The outer half of a small gearmotor's housing. One design serves both sides of a buggy, 40,000 a year. Greased gears, indoor use.

Datum: wheel-shaft axis at the seam; x to the motor, z outward, mm.

- Wheel shaft: 5.4 diameter. Radial load on this bearing: 46 N at a standstill, when a hand pushes the buggy's controller into its socket; under 8 N running, at 90 rpm. Its gear (radius 8.4) ends at z = 7.8; the wheel's hub starts at z = 13.
- Fixed steel pin: 2 diameter, at x = 12, ends at z = 10.1. Its gear also ends at z = 7.8.
- Largest gear: radius 9.35, on the shaft axis.
- Motor: 20 diameter, 15 over flats square to z, front face at x = 26.4, boss 6 x 1.6. The halves must grip it.
- Inner half: pegs 1.6 x 2 at x = -8.6, y = ±8.85; pilot holes 9.4 deep at x = 23, y = ±5.3 for 2.2 x 16 screws, heads 4.2 x 1.8.
- A flat deck lies at y = 11.25 or -11.25.

Bearing, motor seat and screw seats must line up in one piece, and 40,000 a year pays for a mould. I take ABS with 1.2 mm walls, 1.05 mm round the motor, and 1 degree of draft.

The shaft runs in a plain 5.6 mm hole, which a collar outside makes 1.8 mm long beyond its lead-in. The pressure is 46 / (5.4 x 1.8) = 5 MPa at a standstill and 8 / (5.4 x 1.8) = 0.8 MPa at 90 rpm, both modest for greased ABS. The collar's inner face stands at z = 7.9 and leaves the gear 0.1 mm of end play.

The pin needs a blind hole to z = 10.1, beyond the 9.4 mm wall. A stud carries it there and keeps a 0.9 mm floor. The hole is 0.02 mm under the pin's size, for a light press.

A half-round neck wraps the motor. Small crush ribs on its flat take up the motor's tolerance as the screws close. The screw heads sink into pockets with seats at z = 7.5, so 8.5 mm of screw enters the inner half.

The part in build123d (millimetres):

```python
"""Gearbox lid. The outer half. It carries the shaft's outer bearing and the screw heads."""

import math
from functools import cache
from build123d import *

UP = (Align.CENTER, Align.CENTER, Align.MIN)
DOWN = (Align.CENTER, Align.CENTER, Align.MAX)
SIDES = (1, -1)  # toward +y, toward -y
DRAFT, PIN_DRAFT = 1, 0.6
BOX_NOSE, BOX_TAIL, BOX_H, BOX_W, BOX_NOSE_R, BOX_WALL = -11, 26, 22.5, 18.8, 4, 1.2
NECK_END, NECK_D, NECK_W = 38, 22.2, 17.2
BULKHEAD_X, MOTOR_X, MOTOR_PLAY = 25, 26.4, 0.1
MOUNT_X, MOUNT_PITCH, MOUNT_D, MOUNT_BOSS = 20.2, 17.5, 3, 5.2
SCREW_X = 23
SCREW_PITCH = 10.6
SCREW_BOSS = 4.2
SCREW_CLEAR = 2.4
SCREW_POCKET = 4.5
SCREW_SEAT = 7.5
PEG_X = -8.6
PEG_PITCH = 17.7
PEG_D = 1.6
PEG_POST = 3.4
RELIEF_X, RELIEF_PITCH, RELIEF_D, RELIEF_DEPTH = 24, 17.6, 2.2, 6  # cores out the rear corners
LUG_X, LUG_L, LUG_W, LUG_H, LUG_POST = 30.8, 3, 5, 2.2, 1.4
STUD_D, STUD_H, COLLAR_D, COLLAR_H = 4.4, 1.6, 8, 0.6
PIN_D = 2
PIN_L = 18
PIN_TIGHT = 0.02
PIN_ROOM, PIN_FLOOR = 0.6, 0.9  # the inner half's blind hole runs on past the pin, for the pin's length tolerance, and keeps this floor
RUN_PLAY, BORE_PLAY, SLIP = 0.2, 0.12, 0.15  # on the diameter: output bearing, gears on their pins, pegs and seats
CRUSH_D = 0.6
NECK_RIB_PITCH = 9
SHAFT_D = 5.4
ROOM_Z = BOX_W / 2 - BOX_WALL
MODULE = 0.5
END_PLAY = 0.1
STAGES = ((12, 36, 0.3), (16, 32, 0.15), (16, 32, 0.15))  # driver, driven, the driver's shift
OUTPUT_Z = 5.4
OUTPUT_W = 2.4
IDLER_X = MODULE * (STAGES[0][0] + STAGES[0][1]) / 2
TRAIN_TOP = OUTPUT_Z + OUTPUT_W
PIN_Z = PIN_FLOOR + PIN_ROOM - BOX_W / 2  # where the pin ends in the inner half
MOTOR_D = 20
MOTOR_FLATS = 15
MOTOR_BOSS_D = 6


def slope(height, degrees=DRAFT):
    return height * math.tan(math.radians(degrees))


def both(x, y):
    return (x, y), (x, -y)


def cored_hole(diameter, depth):
    """A hole up from the current places, as a core pin leaves it: this wide at its far end and drafted."""
    Cone(diameter / 2 + slope(depth, PIN_DRAFT), diameter / 2, depth, align=UP, mode=Mode.SUBTRACT)


def bore_for_pin(depth, play=BORE_PLAY):
    Cylinder((PIN_D + play) / 2, depth, align=UP, mode=Mode.SUBTRACT)
    Cone((PIN_D + play) / 2 + 0.3, (PIN_D + play) / 2 - 0.1, 0.4, align=UP, mode=Mode.SUBTRACT)


def flatted(diameter, across):
    """A round with two flats square to y."""
    with BuildSketch(mode=Mode.PRIVATE) as section:
        Circle(diameter / 2)
        Rectangle(diameter, across, mode=Mode.INTERSECT)
    return section.sketch


def box_body(inset=0.0):
    """The outside of one gearbox half, standing on its seam."""
    with BuildPart(mode=Mode.PRIVATE) as body:
        with BuildSketch() as plan:
            with Locations(((BOX_NOSE + BOX_TAIL) / 2, 0)):
                Rectangle(BOX_TAIL - BOX_NOSE - 2 * inset, BOX_H - 2 * inset)
            fillet(plan.vertices().group_by(Axis.X)[0], BOX_NOSE_R - inset)
        extrude(amount=BOX_W / 2 - inset, taper=DRAFT)
        if not inset:
            fillet(body.edges().group_by(Axis.Z)[-1].filter_by(lambda e: e.center().X < BOX_TAIL - 1), 0.7)
    return body.part


def barrel(diameter, across, start, end):
    """Half of a flatted round along x; its ends both lean inward with the draft."""
    with BuildPart(mode=Mode.PRIVATE) as body:
        with BuildSketch(Plane.YZ.offset(start - 1)):
            add(flatted(diameter, across))
        extrude(amount=end - start + 2)
        with BuildSketch(Plane.XZ):
            Polygon((start, 0), (end, 0), (end - slope(across), across), (start + slope(across), across), align=None)
        extrude(amount=diameter, both=True, mode=Mode.INTERSECT)
    return body.part


@cache
def gearbox_half():
    """What both halves have in common: gear room, motor neck, bosses, mounting holes and the lug for a motor strap.
    The buggy uses neither the mounting holes nor a strap.
    The screws draw the halves shut on the motor's boss, and on its flats through crush ribs."""
    flat = NECK_W / 2
    with BuildPart(mode=Mode.PRIVATE) as half:
        add(box_body())
        add(barrel(NECK_D, NECK_W, BULKHEAD_X, NECK_END))
        with BuildSketch() as room:
            with Locations(((BOX_NOSE + BOX_WALL + BULKHEAD_X) / 2, 0)):
                Rectangle(BULKHEAD_X - BOX_NOSE - BOX_WALL, BOX_H - 2 * BOX_WALL)
            for way in SIDES:
                with Locations((PEG_X - BOX_WALL, way * (PEG_PITCH / 2 + BOX_WALL))):
                    RectangleRounded(PEG_POST + 2 * BOX_WALL, PEG_POST + 2 * BOX_WALL, PEG_POST / 2, mode=Mode.SUBTRACT)
                x, y = MOUNT_X - MOUNT_BOSS / 2, (SCREW_PITCH - SCREW_BOSS) / 2
                corner = [(x, BOX_H), (x, MOUNT_PITCH / 2 - 1), (SCREW_X - 1, y), (BOX_TAIL, y), (BOX_TAIL, BOX_H)]
                Polygon(*[(u, way * v) for u, v in corner[::way]], align=None, mode=Mode.SUBTRACT)
        extrude(amount=ROOM_Z, taper=DRAFT, mode=Mode.SUBTRACT)
        add(barrel(MOTOR_D + MOTOR_PLAY, MOTOR_FLATS + MOTOR_PLAY, MOTOR_X - 0.1, NECK_END + 1), mode=Mode.SUBTRACT)
        with Locations(Plane.YZ.offset((BULKHEAD_X + MOTOR_X) / 2)):
            Cylinder(MOTOR_BOSS_D / 2, MOTOR_X - BULKHEAD_X + 0.5, mode=Mode.SUBTRACT)
        with BuildSketch(Plane.YZ.offset(MOTOR_X + 2)):
            with Locations((0, (MOTOR_FLATS + CRUSH_D - MOTOR_PLAY) / 2)), GridLocations(NECK_RIB_PITCH, 0, 2, 1):
                Circle(CRUSH_D / 2)
        extrude(amount=NECK_END - MOTOR_X - 3)
        with Locations(*both(MOUNT_X, MOUNT_PITCH / 2)):
            cored_hole(MOUNT_D, BOX_W / 2)
        with Locations(*both(RELIEF_X, RELIEF_PITCH / 2)):
            cored_hole(RELIEF_D, RELIEF_DEPTH)
        with Locations((LUG_X + LUG_L / 2, 0, flat)):
            Box(LUG_L, LUG_W, LUG_H, align=UP)
        add(lug_window(), mode=Mode.SUBTRACT)
    return half.part


def lug_window():
    """The window in the neck through which the mould forms the underside of the lug's hook."""
    with BuildPart(mode=Mode.PRIVATE) as window:
        with Locations((LUG_X + (LUG_L - LUG_POST) / 2, 0, NECK_W / 2 + LUG_H - 1)):
            Box(LUG_L - LUG_POST, LUG_W, LUG_H + 0.5, align=DOWN)
    return window.part


thrust = TRAIN_TOP + END_PLAY
with BuildPart() as lid:
    add(gearbox_half())
    with Locations((0, 0, thrust)):
        Cylinder(COLLAR_D / 2, BOX_W / 2 + COLLAR_H - thrust, align=UP)
        Cylinder((SHAFT_D + RUN_PLAY) / 2, BOX_W, align=UP, mode=Mode.SUBTRACT)
        Cone(SHAFT_D / 2 + 0.4, SHAFT_D / 2, 0.4, align=UP, mode=Mode.SUBTRACT)
    with Locations((IDLER_X, 0, thrust)):
        Cylinder(STUD_D / 2, BOX_W / 2 + STUD_H - thrust, align=UP)
        bore_for_pin(PIN_Z + PIN_L - thrust, -PIN_TIGHT)
    fillet(lid.edges().sort_by(Axis.Z)[-1], 0.4)
    with Locations(*both(SCREW_X, SCREW_PITCH / 2)):
        with Locations((0, 0, SCREW_SEAT - BOX_WALL)):
            Cylinder(SCREW_POCKET / 2 + 0.7, ROOM_Z - SCREW_SEAT + BOX_WALL, align=UP)
        cored_hole(SCREW_CLEAR, SCREW_SEAT)
        with Locations((0, 0, SCREW_SEAT)):
            Cylinder(SCREW_POCKET / 2, BOX_W, align=UP, mode=Mode.SUBTRACT)
    with Locations(*both(PEG_X, PEG_PITCH / 2)):
        cored_hole(PEG_D + SLIP - 0.1, ROOM_Z - 1)

result = lid.part
```
